The last gear of a welding positioner's table drive sits on the table spindle, inside a shallow closed head. 200 a year.

Datum: the spindle axis, z = 0 at the lower face of the bearing housing.

- Shaft: 29.97 mm, with an 8 × 7 × 16 key sunk 4 mm. The gear seats upward at z = −2 and a locknut presses at z = −24.
- It meshes with a pinion of 18 teeth, module 1.5, 20°, at 81 mm centres, which spans z = −9 to +8. The ratio is 5:1.
- Torque: 33 Nm rated, 50 Nm peak, both ways, up to 6 rpm, greased.
- The bearing housing is 74 mm across. Its six M6 screws on a 92 mm circle have heads down to z = −0.6, and must be reachable with the gear in place.
- A fixed sheet lies above at z = 9. From 54 mm radius outward, a fixed plate lies below at z = −7.

The ratio and centres call for 90 teeth of module 1.5, a pitch circle of 135 mm. Peak torque gives 50 / 0.0675 = 740 N at the teeth. With a 13 mm face that is 38 N per mm² of width times module, which C45 carries without hardening at 6 rpm.

A flat gear of that width under the housing would hit the plate below. I dish it: the rim rises round the housing, from z = −6 to +7, and a 4 mm web passes beneath. That leaves 1 mm below the rim and 2 mm above. The rim's bore is 122 mm, clear of the screw heads.

Six 25 mm holes in the web, on the screws' 92 mm circle, let a key through. The hub is 46 mm across and 22 mm long, so it fills the space between seat and locknut and supports the key.

Rim, dish and bore are turned in one chucking to run true. The keyway is broached, the teeth hobbed and the gear blackened.

CAD program (build123d, mm):

```python
"""Main gear. Dished round the bearing housing, whose screws are reached through the holes in its web.
Here z = 0 is the underside of rim and web, which is z = -6 from the brief's datum; up is the same."""

from math import acos, cos, pi, radians, sin, tan
from build123d import *

EDGE = 0.5
HOUSING_PCD = 92
GEAR_BORE = 30
GEAR_KEY = (16, 8, 7)
GEAR_KEYWAY = 18.3
MODULE = 1.5
GEAR_TEETH = 90
BACKLASH = 0.08
GEAR_W, GEAR_WEB, GEAR_RIM_BORE, GEAR_HUB_D, GEAR_HUB_L, GEAR_HOLE_D = 13, 4, 122, 46, 22, 25
UP = (Align.CENTER, Align.CENTER, Align.MIN)


def outline(corners):
    """A polygon; a corner's third number is its radius."""
    turn = sum(a[0] * b[1] - a[1] * b[0] for a, b in zip(corners, corners[1:] + corners[:1]))
    with BuildSketch() as sketch:
        Polygon(*[c[:2] for c in (corners if turn > 0 else corners[::-1])], align=None)
        for x, y, radius in (c for c in corners if len(c) > 2):
            fillet(sketch.vertices().sort_by_distance((x, y, 0))[0], radius)
    return sketch.sketch


def chamfered(corners):
    """A square-cornered profile; a corner's third number is its chamfer."""
    points = []
    for before, corner, after in zip(corners[-1:] + corners[:-1], corners, corners[1:] + corners[:1]):
        here = Vector(corner[:2])
        ends = [here + (Vector(c[:2]) - here).normalized() * corner[2] for c in (before, after)] if len(corner) > 2 else [here]
        points += [(p.X, p.Y) for p in ends]
    return points


def half_section(corners):
    """Half section of a turned piece, as (radius, z), ready to revolve about z."""
    return Plane.XZ * outline(chamfered(corners))


def toothed(teeth):
    """Involute spur teeth, 20 degrees, one tooth on +x."""
    pitch, pressure = MODULE * teeth / 2, radians(20)
    base, tip, root = pitch * cos(pressure), pitch + MODULE, pitch - 1.25 * MODULE
    start, step = max(base, root + 0.35 * MODULE), 2 * pi / teeth

    def half(r):
        roll = acos(base / r)
        return (pi * MODULE / 2 - BACKLASH) / (2 * pitch) + tan(pressure) - pressure - tan(roll) + roll

    def at(r, angle):
        return r * cos(angle), r * sin(angle)

    flank = [(r, half(r)) for r in (start, (start + tip) / 2, tip)]
    foot = min(half(start) + 0.3 * MODULE / root, 0.46 * step)
    blend = [(root, foot), (root + 0.3 * (start - root), half(start) + 0.25 * (foot - half(start))), flank[0]]
    with BuildSketch() as sketch:
        with BuildLine():
            for middle in (k * step for k in range(teeth)):
                for side in (-1, 1):
                    ThreePointArc(*[at(r, middle + side * a) for r, a in blend])
                    ThreePointArc(*[at(r, middle + side * a) for r, a in flank])
                ThreePointArc(*[at(tip, middle + side * half(tip)) for side in (-1, 0, 1)])
                ThreePointArc(*[at(root, middle + a) for a in (foot, step / 2, step - foot)])
        make_face()
    return sketch.sketch


GEAR_TIP, HUB_END = MODULE * (GEAR_TEETH + 2) / 2, GEAR_WEB - GEAR_HUB_L
GEAR_PROFILE = [(GEAR_BORE / 2, HUB_END), (GEAR_HUB_D / 2, HUB_END, EDGE), (GEAR_HUB_D / 2, 0), (GEAR_TIP, 0), (GEAR_TIP, GEAR_W),
                (GEAR_RIM_BORE / 2, GEAR_W, EDGE), (GEAR_RIM_BORE / 2, GEAR_WEB), (GEAR_BORE / 2, GEAR_WEB, EDGE)]

with BuildPart() as gear:
    extrude(toothed(GEAR_TEETH), GEAR_W)
    Cylinder(GEAR_RIM_BORE / 2 + 1, GEAR_W, align=UP, mode=Mode.SUBTRACT)
    revolve(half_section([(min(r, GEAR_RIM_BORE / 2 + 2), *rest) for r, *rest in GEAR_PROFILE]), Axis.Z)
    with BuildSketch(Plane.XY.offset(HUB_END)):
        Rectangle(GEAR_KEYWAY, GEAR_KEY[1], align=(Align.MIN, Align.CENTER))
        with PolarLocations(HOUSING_PCD / 2, 6):
            Circle(GEAR_HOLE_D / 2)
    extrude(amount=GEAR_HUB_L, mode=Mode.SUBTRACT)

result = gear.part
```
